A threaded collar on a grinder's head is tightened by hand and freed again after each day's work. It needs two handles, opposite each other, so 600 a year.

The collar is 304 and 165 mm across, with a rim 24 mm wide to carry them. A seat may be bored in the rim, down to 79 mm from the collar's axis. While the collar turns, a locking screw's head stays 225 mm above its axis, and the handles must pass under it.

Expect wet, greasy gloves and up to 300 N from each hand, at worst right at the tip. Meat juice runs over the area, and it is washed daily.

Hand torque calls for length, and the locking screw limits it. A 130 mm bar seated 79 mm from the axis ends at 209 mm, 16 mm short of the screw's head. That leaves 126.5 mm outside the collar, enough for a gloved hand.

A plain 20 mm round in 304 fits the 24 mm rim with 2 mm each side for the weld. With 300 N at the tip, the bending moment at the collar is 38 N m and the stress 48 MPa, well below yield.

The bar is turned to length with a 1.5 mm chamfer on the outer end, then polished. It has no grip sleeve, knurl or thread where meat could lodge. The inner end stays square, to stand on the floor of its seat before welding.

The model, in CadQuery:

```python
"""Lever."""

import cadquery as cq

LEVER_D = 20
LEVER_L = 130
LEVER_CHAMFER = 1.5

result = (
    cq.Workplane("XY")
    .circle(LEVER_D / 2)
    .extrude(LEVER_L)
    .faces(">Z")
    .edges()
    .chamfer(LEVER_CHAMFER)
)
```
